At each large joint of a robot arm, a housing turns against a steel flange at up to 150°/s. The gap between them shows the joint's bolts and must be closed against dust and splash.

Measure from the flange's rim face, z = 0, Ø117. A loose PTFE ring lies on it, Ø112.6 to Ø114.6 and 1.7 mm high. It does the rubbing, and needs about 0.25 MPa pressing it on the flange. The housing ends in a thin lip of the same two diameters, from z = 3.7 to 4.3; above that it is Ø117. Your piece belongs to the housing, closes the gap flush with Ø117, presses the PTFE ring, and must not touch the flange itself. For service a fitter moves it aside by hand to get a spanner in. We need 2,400 a year.

Pressing gently, covering the gap and rolling aside by hand all call for soft rubber. I choose silicone of 30 Shore A, pressed in a mould.

The outer wall is 4 mm wide. It hangs from the housing's shoulder at z = 4.3 and ends at 0.3, clear of the flange. Its bore is 1% under the Ø114.6 lip and PTFE ring, so it grips both.

An inner rib does the pressing. Between lip and PTFE ring there are 3.7 − 1.7 = 2.0 mm, and the rib is 2.5 mm high when free. That is 20% of squeeze; with a modulus of about 1.2 MPa it gives 0.24 MPa. Over the PTFE ring's 357 mm² this makes some 90 N. A harder rubber would raise friction in proportion.

The rib starts 0.6 mm from the wall's upper edge, which leaves a step that fits over the housing's lip and centres the ring. The solid is the ring as moulded, before it is stretched on. Moulded to Ø117 outside, over a bore of Ø113.5, the wall would be 1.77 mm thick and stand about 0.6 mm proud of the housing once stretched on. So I mould the outside to Ø115.9, for a wall of 1.2 mm that comes flush at Ø117.

The part in build123d (millimetres):

```python
"""Large seam ring."""

import functools
import math
from collections import namedtuple
from build123d import *

PITCH = {2.5: 0.45, 3: 0.5, 4: 0.7, 5: 0.8, 6: 1, 8: 1, 20: 1.5}
SUNK_HEAD = 2.24  # ISO 10642: head over thread diameter
DRILL_POINT = 118
LEAD_IN = 0.5
O_RING_SQUEEZE = 0.25
EDGE = 0.3
FLANGE_RIM = 3
FLANGE_PLATE = 3.5  # leaves 3.2 under the skirt for a spanner
SEAM_WIDTH, SEAM_GAP = 4, 0.3  # the rubber ring, and its gap to the flange
RUBBER = 1.2  # rings and bands
STRETCH = 0.01  # of bands and seam rings, which lie between two shoulders; the seam ring is drawn as moulded
SEAM_RIB = (2.5, 2)  # free and fitted height of the rubber behind the slide ring
SKIRT_LIP = 0.6  # centres the rubber ring
SLIDE_WALL = 1
SPACER_PILOT = 3
PILOT_LIP = 3  # of the spacer round the roller bearing, and of the front shield round the spline
CAN_WALL = 1.25
REAR_PLATE = 6
SHIELD_WEB = 1  # between the lip seal and the fixed bearing
CLAMP_RING = (5.5, 1)
WAVE_HEIGHT = (1.7, 1)  # free and fitted, over the floating bearing
NOSE = (-7, -2.5)  # of the rotor shaft, for the seal sleeve: from, to
TUBE_SEAL_W = 3
MAGNET_OVERHANG = 2
BRAKE_SPIGOT, BRAKE_FOOT = 1.5, 3
CODE_RING, CODE_HUB, CODE_GAP = 2, 0.5, 0.5
READER, READ_HEAD = 1, 1
SINK_PLATE = 2
PAD = (0.5, 0.4, 150)  # thermal pad: free and fitted thickness, degrees that it spans
SLEEVE = 4
BOARD = 1.6
GUARD = 1
GROMMET_LIP = 1.2
WIRE_GRIP, BUSH_HEAD = 2.5, 0.5
CAP_SEAT = 7  # screw seats below the crown
JOINT_SIZES = dict(
    name=("Large", "Middle", "Small"),
    radius=(58.5, 47.5, 37),
    blend=(61, 51.5, 41),  # where the crotch runs out, along both axes
    face=(-68.5, -59.5, -49.5),  # the output flange's seat
    rim=(42, 36, 28),  # the slanted rim, on the axis
    slant=(20, 20, 22.5),
    crown=(74, 68, 63.5),
    cap_screw_r=(50.5, 42, 30.5),
    cap_angles=((45, 135, 225, 315), (45, 135, 225, 315), (60, 180, 300)),
    # housing and ports
    wall=(3.5, 3.5, 3.5),
    web=(7.5, 7.5, 6.5),
    barrel_r=(48, 39, 28.5),  # at the web
    gusset=(12, 0, 0),  # how far the two outer ribs run out up the wall
    rib_angles=((90, 135, 180, 225, 270), (90, 135, 180, 225, 270), (120, 180, 240)),
    lug_angles=((20, 90, 180, 270, 340), (20, 90, 180, 270, 340), (25, 120, 240, 335)),
    port_bore=(95, 73, 56),
    port_ring=(9, 9, 7),
    seam_r=(52, 41, 31.3),
    seam_bolts=((12, 4, 12), (10, 4, 12), (8, 3, 10)),  # count, thread, length
    spigot_d=(105, 85, 64),
    link_screws=((12, 5, 12), (10, 4, 10), (8, 4, 10)),
    # crossed roller bearing, with width and bolt circles to order
    roller_d=(65, 53, 37),
    roller=(5, 3.5, 2),
    roller_h=(15, 13, 11),
    roller_thread=(6.5, 5, 5),
    output_r=(25, 21, 14.5),
    output_screws=((12, 5, 12), (10, 4, 10), (6, 3, 8)),
    # strain wave set, with bore, pilot collar and bolt circles to order
    frame=(25, 20, 14),
    ratio=(120, 100, 80),
    gear_d=(85, 70, 50),  # roller bearing, circular spline and stator alike
    gear_bore=(20, 16, 11),
    spline_w=(10, 7.5, 6),
    gear_r=(37.5, 31, 22.5),
    gear_screws=((12, 4, 40), (12, 3, 35), (8, 2.5, 30)),
    cup_d=(63.5, 50.8, 35.6),
    cup_length=(32, 29, 24),
    cup_way=(67, 54, 39),  # the spline's collar, and the bore of the gear room's O-rings
    cord=(1, 1, 0.6),
    groove_w=(1.5, 1.5, 1),
    cup_boss=((48, 4), (39, 3), (27.5, 3)),
    cup_r=(18, 14.5, 10),
    cup_screws=((10, 6, 12), (10, 5, 10), (10, 3, 8)),
    # motor and shaft
    stack=(13, 10, 8),
    winding=(5.5, 5, 4),
    stator_bore=(63, 51, 35),
    rotor_bore=(51, 40, 26),
    bearing_code=(6805, 6804, 6802),
    journal=(25, 20, 15),
    bearing_d=(37, 32, 24),
    bearing_w=(7, 7, 5),
    track_d=(28, 24, 18),
    seal_d=(35, 32, 24),
    seal_w=(4, 4, 3),
    circlip=((22.9, 1.2), (18, 1.2), (13.4, 1)),  # DIN 471: groove, thickness
    front_plate=(4, 3, 3),
    rear_shoulder=(1.5, 1.5, 2),
    wave_washer=((4, 0.35, 36), (4, 0.3, 37), (3, 0.25, 18)),  # waves, strip, newtons as fitted
    square=(21, 17, 13),  # across the flats that drive brake disc and motor code ring
    ring_seat=(23, 18.5, 13.8),
    shaft_bore=(14, 14, 11),
    nose_d=(18, 18, 13),
    # cable tube with its seal and bearing
    tube_d=(13, 13, 10),
    tube_bore=(10, 10, 7),
    tube_seal_d=(19, 19, 14),
    tube_bearing_code=(6701, 6701, 679),
    tube_bearing=((12, 18, 4), (12, 18, 4), (9, 14, 4.5)),
    # brake, encoders, heat sink, boards and wires
    brake_r=(28, 27, 19),
    brake_h=(16, 11, 11),
    code_r=(19, 16, 12),
    electrics=("Arm", "Arm", "Wrist"),
    small_thread=(3, 3, 2.5),
    pillar_r=(32, 32, 22.5),
    leg_w=(20, 20, 17),
    leg_screw_angle=(11, 11, 13),  # beside the board's screw
    pad_r=(26.5, 26.5, 18.5),
    board_r=(37.5, 37.5, 26.5),
    board_hole=(22, 22, 17.5),
    plug_r=(27, 27, 17),
    motor_plug_r=(33, 33, 22.5),
    plug_pitch=(3.5, 3.5, 2.5),
    plug_pin=(1.7, 1.7, 1.2),
    plug_w=(6, 6, 5),
    plug_h=(16, 16, 14),
    lead_r=(35, 31.5, 21.5),
    lead_d=(2, 1.8, 1.4),
    wire_way=(50.3, 41.5, 31.3),
    # ratings: N m at the joint, degrees a second
    rated=(126, 56, 14),
    peak=(200, 107, 30),
    speed=(150, 180, 230),
)


class JointSize(namedtuple("Column", JOINT_SIZES)):
    """One column of JOINT_SIZES, with the levels that stack up from the output flange."""

    def __init__(s, *column):
        s.bore_r = s.gear_d / 2
        s.pilot = s.output_screws[1]  # as deep as the screws' heads
        s.hub_d = s.gear_bore + 4
        s.bearing = (s.journal, s.bearing_d, s.bearing_w)
        s.tube_end = s.tube_bearing[0]
        s.bush_d = s.tube_d - 1.5
        s.shaft_end = s.journal - 1
        s.shaft_neck = s.journal - 0.2
        s.spacer_r = s.bore_r + 2
        s.can_r = s.bore_r + CAN_WALL
        s.lug_r = s.bore_r + 4.5
        s.brake_screw_r = s.brake_r - 3
        s.reader_r = s.brake_r - EDGE
        s.sink_r = s.pillar_r + s.small_thread + 1
        s.side_plug_r = s.board_r - 4
        s.slide_r = s.radius - RUBBER - SLIDE_WALL
        s.gland = s.cord * (1 - O_RING_SQUEEZE)
        s.hub_step = round(2 * (s.hub_d - 2 * s.gland)) / 2
        s.clamp_r = s.bearing_d / 2 + CLAMP_RING[0]
        s.skirt = s.face + FLANGE_RIM + SEAM_GAP + SEAM_WIDTH - SKIRT_LIP
        s.roller_z = s.face + FLANGE_PLATE
        s.roller_top = s.roller_z + s.roller_h
        s.cup_z = s.roller_top - 1
        s.gear_top = s.cup_z + s.cup_length
        s.web_top = s.gear_top - s.spline_w
        s.web_z = s.web_top - s.web
        s.spacer_top = s.web_z + SPACER_PILOT
        s.tube_seal_z = s.web_top + NOSE[0] - TUBE_SEAL_W
        s.front_z = s.gear_top + s.seal_w + SHIELD_WEB
        s.front_top = s.front_z + s.bearing_w
        s.rotor_z = s.front_top + CLAMP_RING[1] + 2
        s.stack_z = s.rotor_z + MAGNET_OVERHANG
        s.barrel_step = s.gear_top - PILOT_LIP - LEAD_IN
        s.rotor_top = s.stack_z + s.stack + MAGNET_OVERHANG
        s.rear_z = s.rotor_top + s.rear_shoulder
        s.rear_top = s.rear_z + s.bearing_w
        s.deck = s.rear_top + WAVE_HEIGHT[1] + BRAKE_SPIGOT
        s.lug_top = s.deck - REAR_PLATE
        s.barrel_top = s.lug_top - 3
        s.motor_ring_z = s.deck + s.brake_h + CODE_GAP
        s.reader_z = s.motor_ring_z + CODE_RING + CODE_GAP + READ_HEAD
        s.pillar = round(s.reader_z - s.deck - BRAKE_FOOT)
        s.output_ring_z = s.reader_z + READER + READ_HEAD + CODE_GAP
        s.sink_z = s.output_ring_z + CODE_RING + CODE_HUB
        s.pad_z = s.sink_z + SINK_PLATE
        s.board_z = s.pad_z + PAD[1]
        s.board_top = s.board_z + BOARD
        s.guard_z = s.board_top + SLEEVE
        s.tube_length = s.sink_z + s.tube_bearing[2] + LEAD_IN - s.face
        s.bush_z = s.face - s.pilot - BUSH_HEAD
        s.grommet_top = s.guard_z + GUARD + GROMMET_LIP
        s.liner = s.guard_z - GROMMET_LIP - EDGE - s.bush_z - WIRE_GRIP
        s.seat = s.crown - CAP_SEAT


LARGE, MIDDLE, SMALL = map(JointSize, *JOINT_SIZES.values())
Drilled = namedtuple("Drilled", "place d depth kind through", defaults=("plain", True))


def eased(corners):
    """A closed outline from corners (r, z), (r, z, chamfer) or (r, z, "R", radius).

    Gives (r, z, radius of the arc that ends there; positive turns left)."""
    out = []
    for before, (r, z, *ease), after in zip(corners[-1:] + corners, corners, corners[1:] + corners[:1]):
        here = Vector(r, z)
        come, go = (here - Vector(*before[:2])).normalized(), (Vector(*after[:2]) - here).normalized()
        if not ease:
            out.append((r, z, 0))
            continue
        turn = math.atan2(come.cross(go).Z, come.dot(go))
        radius = math.copysign(ease[1], turn) if ease[0] == "R" else 0
        reach = radius * math.tan(turn / 2) if radius else ease[0]
        start, end = here - come * reach, here + go * reach
        out += [(start.X, start.Y, 0), (end.X, end.Y, radius)]
    return out


def half_section(corners):
    points = eased(corners)
    with BuildSketch(Plane.XZ) as sketch:
        with BuildLine():
            for start, (r, z, radius) in zip(points[-1:] + points, points):
                if radius:
                    RadiusArc(start[:2], (r, z), -radius)
                else:
                    Line(start[:2], (r, z))
        make_face()
    return sketch.sketch


def pilot_drill(hole):
    """Diameter and full depth of the drill that goes first."""
    if hole.kind == "tapped":
        return hole.d - PITCH[hole.d], hole.depth + (0 if hole.through else 3 * PITCH[hole.d])
    if hole.kind == "reamed":
        return round(hole.d - 0.2, 1), hole.depth + (0 if hole.through else 1)
    return hole.d, hole.depth


@functools.cache
def hole_shape(*sizes):
    hole = Drilled(None, *sizes)
    r, (drill, deep) = hole.d / 2, pilot_drill(hole)
    mouth, floor = [(r, 0), (0, 0)], [(0, -hole.depth), (r, -hole.depth)]
    if hole.kind == "sunk":
        sink = SUNK_HEAD * math.floor(hole.d) / 2 + EDGE
        mouth = [(r, r - sink), (sink + 1, 1), (0, 1)]
    if not hole.through and hole.kind != "flat":
        tip = drill / 2 / math.tan(math.radians(DRILL_POINT / 2))
        floor = [(0, -deep - tip), (drill / 2, -deep), (drill / 2, -hole.depth), (r, -hole.depth)]
    with BuildPart() as shape:
        revolve(half_section(floor + mouth), Axis.Z)
    return shape.part


def drillings(holes):
    return [hole.place * hole_shape(*hole[1:]) for hole in holes]


def turned(profile, holes=()):
    with BuildPart() as piece:
        revolve(half_section(profile), Axis.Z)
        if holes:
            add(drillings(holes), mode=Mode.SUBTRACT)
    return piece.part


def seam_ring_profile(s):
    """Silicone of 30 Shore A. z runs down from the housing's shoulder, 4.3 above the flange's rim face, to the free edge; the inner rib presses the slide ring on the flange with 0.25 MPa."""
    bore, rib, end = (s.radius - RUBBER) * (1 - STRETCH), s.slide_r * (1 - STRETCH), SKIRT_LIP + SEAM_RIB[0]
    outside = bore + RUBBER  # comes flush with the housing once stretched on
    return [(bore, 0), (outside, 0), (outside, SEAM_WIDTH), (bore, SEAM_WIDTH), (bore, end), (rib, end), (rib, SKIRT_LIP), (bore, SKIRT_LIP)]


s = LARGE

result = turned(seam_ring_profile(s))
```
